Two loose heating blocks, each 76 × 95 × 51 mm with square corners, stand side by side in this holder and take their heat, up to 150 °C, through its floor; 3,000 a year are needed. From the middle of the blocks' underside, a flat heater of 120 × 60 mm is pressed on from below by M3 screws at (±42, ±36), insulating posts with M3 studs 5.5 mm long carry the holder at (±70, ±40) and end 9 mm down, and a screw-in M3 sensor (0, −38), a 16 mm cut-out disc (0, 40) with screws 12.25 mm either side, and an earth screw (70, 0) also fasten underneath. Above, a steel deck's underside lies 48.5 mm up, and a sponge ring 4 mm wide, 156 × 99 mm inside, is squeezed to 3.5 mm against it.

A deep, thin-walled tray with a dozen bosses suits die casting, in A380. The walls are 3 mm with 1.5° draft. At the seat the bay is 153 × 96 mm, 0.5 mm clear a side, and it widens upwards, which helps the blocks in. Fluted corners clear their square edges.

The blocks need flat contact, so the floor carries a raised seat, 149 × 92 mm, that can be milled alone. The 1 mm gutter round it keeps the casting's corner radius away from the blocks. The floor is 5 mm thick, to spread heat beyond the smaller heater. Underneath, a 121 × 61 mm patch and a spot for the cut-out are milled flat.

Twelve 8 mm bosses end 9 mm below the seat. Their M3 holes are tapped 6.3 mm deep, and the drill's point stops 1.3 mm short of the seat, so the bay stays watertight. The rim is 45 mm up, and a 1 mm collar keeps the sponge ring in place.

The part in build123d (millimetres):

```python
"""Well."""

from functools import cache
from math import radians, tan
from build123d import *

SHEET = 1.5
DECK = 87
M3_CORE = 2.5
BLOCK = (76, 95, 51)
BLOCK_PROUD = 1
DRILL_POINT = 140
BLOCK_Z = DECK + BLOCK_PROUD - BLOCK[2]
BAY, BAY_R, WELL_DRAFT = (153, 96), 1, 1.5  # block bay for two
CORNER_R, CORNER_IN = 1.6, 0.8  # flutes that clear the blocks' square corners
WELL_WALL, WELL_FLOOR = 3, 5
SEAT, SEAT_R, GUTTER = (149, 92), 8, 1
RIM, RIM_R, RIM_H, COLLAR = (172, 115), 8, 3, 1
GASKET, GASKET_R = (156, 99), 2  # its inside, in line with the well's mouth and the deck's opening
GASKET_GAP = 3.5
GASKET_W = 4
WELL_TOP = DECK - SHEET - GASKET_GAP - BLOCK_Z
HEATER, HEATER_R, HEATER_SUNK, HEATER_PLAY, HEATER_LEAD_X = (120, 60, 3), 5, 0.6, 0.5, 26
LEAD_RELIEF, LEAD_RELIEF_Y = 8, 35  # over the heater's lead sleeves
WELL_BOSS_D, WELL_BOSS_H, WELL_TAP, WELL_DRILL = 8, 4, 6.3, 7.2
CLAMP_SCREWS = [(x, y) for x in (-42, 42) for y in (-36, 36)]
POSTS = [(x, y) for x in (-70, 70) for y in (-40, 40)]
SENSOR = (0, -38)
CUTOUT = (0, 40)
CUTOUT_SCREWS = [(x, CUTOUT[1]) for x in (-12.25, 12.25)]
CUTOUT_SPOT = 16.4
WELL_EARTH = (70, 0)
WELL_BOSSES = CLAMP_SCREWS + POSTS + CUTOUT_SCREWS + [SENSOR, WELL_EARTH]
HEATER_Z = BLOCK_Z - WELL_FLOOR
BOSS_Z = HEATER_Z - WELL_BOSS_H
ON_Z = (Align.CENTER, Align.CENTER, Align.MIN)


def grown(size, by):
    return size[0] + 2 * by, size[1] + 2 * by


@cache
def well_room():
    top, flare = WELL_TOP + COLLAR, tan(radians(WELL_DRAFT))
    with BuildPart() as room:
        with BuildSketch(Plane.XY.offset(top)):
            RectangleRounded(*grown(BAY, top * flare), BAY_R + top * flare)
        extrude(amount=top + GUTTER, dir=(0, 0, -1), taper=WELL_DRAFT)
        fillet(room.faces().sort_by(Axis.Z)[0].edges(), 0.8)
        with Locations((0, 0, -GUTTER)), GridLocations(*grown(BAY, -CORNER_IN), 2, 2):
            Cone(CORNER_R - GUTTER * flare, CORNER_R + top * flare, top + GUTTER, align=ON_Z)
    return room.part


@cache
def well_casting(stock=0):
    """As it leaves the die, with stock on the blocks' seat and the bosses."""
    neck = WELL_TOP - RIM_H
    out = WELL_WALL + neck * tan(radians(WELL_DRAFT))
    with BuildPart() as well:
        with BuildSketch(Plane.XY.offset(WELL_TOP)):
            RectangleRounded(*RIM, RIM_R)
        extrude(amount=RIM_H, dir=(0, 0, -1), taper=3)
        with BuildSketch(Plane.XY.offset(neck)):
            RectangleRounded(*grown(BAY, out), BAY_R + out)
        extrude(amount=neck + WELL_FLOOR + HEATER_SUNK, dir=(0, 0, -1), taper=WELL_DRAFT)
        fillet(well.faces().sort_by(Axis.Z)[0].edges(), 2)
        with BuildSketch(Plane.XY.offset(WELL_TOP)):  # the collar that locates the gasket
            RectangleRounded(*grown(RIM, -0.5), RIM_R)
        extrude(amount=COLLAR, taper=5)
        with BuildSketch(Plane.XY.offset(WELL_TOP)):
            RectangleRounded(*grown(GASKET, GASKET_W + 0.5), GASKET_R + GASKET_W)
        extrude(amount=COLLAR, taper=-5, mode=Mode.SUBTRACT)
        add(well_room(), mode=Mode.SUBTRACT)
        with BuildSketch(Plane.XY.offset(-GUTTER)):
            RectangleRounded(*SEAT, SEAT_R)
        extrude(amount=GUTTER + stock, taper=10)
        with BuildSketch(Plane.XY.offset(-WELL_FLOOR - HEATER_SUNK)), Locations(*WELL_BOSSES):
            Circle(WELL_BOSS_D / 2)
        extrude(amount=WELL_BOSS_H - HEATER_SUNK + stock, dir=(0, 0, -1), taper=3)
        floor, rim = (well.faces().filter_by(Plane.XY).filter_by_position(Axis.Z, z - 0.01, z + 0.01)[0] for z in (-WELL_FLOOR - HEATER_SUNK, neck))
        fillet(floor.inner_wires().edges() + rim.inner_wires().edges(), 0.8)
    return well.part


def drilling(d, depth, thread=None, mouth=0):
    """What a drill takes out below z = 0; thread is the diameter and depth of a tap."""
    r = (thread[0] if thread else d) / 2
    tapped = [(r, -thread[1]), (d / 2, -thread[1])] if thread else []
    lead = [(r + mouth, 0), (r, -mouth)] if mouth else [(r, 0)]
    with BuildPart() as hole:
        with BuildSketch(Plane.XZ):
            Polygon((0, 0), *lead, *tapped, (d / 2, -depth), (0, -depth - drill_tip(d)), align=None)
        revolve(axis=Axis.Z)
    return hole.part


def drill_tip(d):
    return d / 2 / tan(radians(DRILL_POINT / 2))


@cache
def make_well():
    with BuildPart() as well:
        add(well_casting())
        with BuildSketch(Plane.XY.offset(-WELL_FLOOR)):
            RectangleRounded(*grown(HEATER, HEATER_PLAY), HEATER_R)
            with Locations((0, LEAD_RELIEF_Y / 2)), GridLocations(2 * HEATER_LEAD_X, 0, 2, 1):
                SlotCenterToCenter(LEAD_RELIEF_Y, LEAD_RELIEF, rotation=90)
            with Locations(CUTOUT):
                Circle(CUTOUT_SPOT / 2)
        extrude(amount=-WELL_BOSS_H, mode=Mode.SUBTRACT)
        with Locations(*[Location((x, y, BOSS_Z - BLOCK_Z), (180, 0, 0)) for x, y in WELL_BOSSES]):
            add(drilling(M3_CORE, WELL_DRILL, (3, WELL_TAP)), mode=Mode.SUBTRACT)
    return well.part


result = make_well()
```
